A coffee mill's grind is set by a wheel on its shaft, and this part makes wheel and shaft turn together until the user frees it with a fingertip. It sits on top of the crank's hub, which is 18 mm across and 15 mm high; that top face is zero. The shaft's 6.35 mm square, 8.4 mm over the corners, passes through, and a nut with a 16.4 mm collar clamps down from above. The crank's arm leaves the hub square to one of the flats. The wheel is 26 mm across and 4 mm thick, with notches 4.4 mm wide and their floors at radius 10.8 mm. Its mid-height lies between 18.5 and 22.25 mm down, depending on the setting. Drag on the wheel pushes sideways with about 10 N. It lives in dry air and coffee dust, and 10,000 a year are wanted.

A single leaf of spring steel strip, 0.5 mm thick, does the whole job. Its flat eye has a keyed hole 0.2 mm larger than the square, so it can't turn, and the nut clamps it. The hole is turned so that the leaf stands 50 degrees from the arm, where a finger can reach it.

The leaf bends down outside the hub and leans in by 15 degrees to the notch floor. It tapers from 5.6 to 3.6 mm. At the coarsest setting the wheel meets it higher up, where it is 4.1 mm wide and still fits the 4.4 mm notch. The tip curls outward as a fingernail grip and slides into the notch without scraping.

Freeing the wheel takes 2.2 mm of lift. The strip bends all the way from the nut's collar, with 5 mm of flat and 5 mm of bend above the 18 mm leg, so about 4.3 N does it. At 21.7 mm below the flat that makes 93 N·mm on a section of 5.6 x 0.5 mm, or some 400 MPa. Soft strip would stay bent, hence hard strip. The bends have an inner radius of 2.5 mm so that it doesn't crack. Forming bends the leaf further than it sits, which gives the pressure and adds to both that force and that stress. It is blackened against rust.

The model, in OpenSCAD:

```openscad
// Lock finger.

$fn = 96;

WHEEL_D = 26;
NOTCH_R = 10.8;
HUB_SQUARE = 6.5;               // broached through the crank's hub
BROACHED = 0.15;                // the shaft's play in each kind of hole
PUNCHED = 0.2;
SQUARE = HUB_SQUARE - BROACHED; // the shaft's square, its corners rounded, keys crank and lock finger
CORNERS = 8.4;
FINIAL_D = 16.4;
LOCK_T = 0.5;
LOCK_ANGLE = 50;
LOCK_BEND_R = 2.5;
LOCK_LEAN = 15;
LOCK_CURL = 75;
LOCK_LEG = 18.2;
LOCK_TIP = 1.5;
LOCK_W = 5.6;
LOCK_TIP_W = 3.6;
LOCK_TOP = NOTCH_R + LOCK_LEG * sin(LOCK_LEAN) - LOCK_BEND_R * cos(LOCK_LEAN)
    + (LOCK_BEND_R + LOCK_T) * (1 - cos(LOCK_LEAN));
eps = 0.01;

module keyhole(play) {
    intersection() {
        square(SQUARE + play, center = true);
        circle(d = CORNERS + play);
    }
}

// The flat top of the lock finger, keyed on the shaft's square.
module lock_eye() {
    linear_extrude(LOCK_T)
        difference() {
            union() {
                circle(d = FINIAL_D);
                polygon([[2.5, -7.8], [LOCK_TOP, -LOCK_W / 2], [LOCK_TOP, LOCK_W / 2], [2.5, 7.8]]);
            }
            rotate(-LOCK_ANGLE) keyhole(PUNCHED);
        }
}

mid = LOCK_BEND_R + LOCK_T / 2;

// The offset from an arc's centre to its point at the angle.
function on_arc(angle, r = mid) = r * [cos(angle), sin(angle)];

function arc(centre, r, from, to, steps = 32) =
    [for (i = [0:steps]) centre + on_arc(from + (to - from) * i / steps, r)];

bend_end = on_arc(-LOCK_LEAN);
bend_centre = [LOCK_TOP, -LOCK_BEND_R];
curl_centre = bend_centre + 2 * bend_end + on_arc(-90 - LOCK_LEAN, LOCK_LEG);

// One face of the bent strip, from the eye to the tip.
function strip_side(bend_r, curl_r) =
    let (curl_to = 180 - LOCK_LEAN + LOCK_CURL)
    concat(
        [[LOCK_TOP - eps, bend_r - LOCK_BEND_R]],
        arc(bend_centre, bend_r, 90, -LOCK_LEAN),
        arc(curl_centre, curl_r, 180 - LOCK_LEAN, curl_to),
        [curl_centre + on_arc(curl_to, curl_r) + on_arc(LOCK_CURL - 90 - LOCK_LEAN, LOCK_TIP)]
    );

function reversed(points) = [for (i = [len(points) - 1:-1:0]) points[i]];

module strip() {
    rotate([90, 0, 0])
        linear_extrude(2 * LOCK_W, center = true)
            polygon(concat(
                strip_side(LOCK_BEND_R + LOCK_T, LOCK_BEND_R),
                reversed(strip_side(LOCK_BEND_R, LOCK_BEND_R + LOCK_T))
            ));
}

leg_top = bend_end[1] - LOCK_BEND_R;
leg_end = leg_top - LOCK_LEG * cos(LOCK_LEAN);
half = [
    [LOCK_W / 2, 1],
    [LOCK_W / 2, leg_top],
    [LOCK_TIP_W / 2, leg_end],
    [LOCK_TIP_W / 2, -2 * LOCK_LEG]
];

module outline() {
    rotate([90, 0, 90])
        linear_extrude(WHEEL_D)
            polygon(concat([for (p = half) [-p[0], p[1]]], reversed(half)));
}

module finger() {
    intersection() {
        strip();
        outline();
    }
    lock_eye();
}

finger();
```
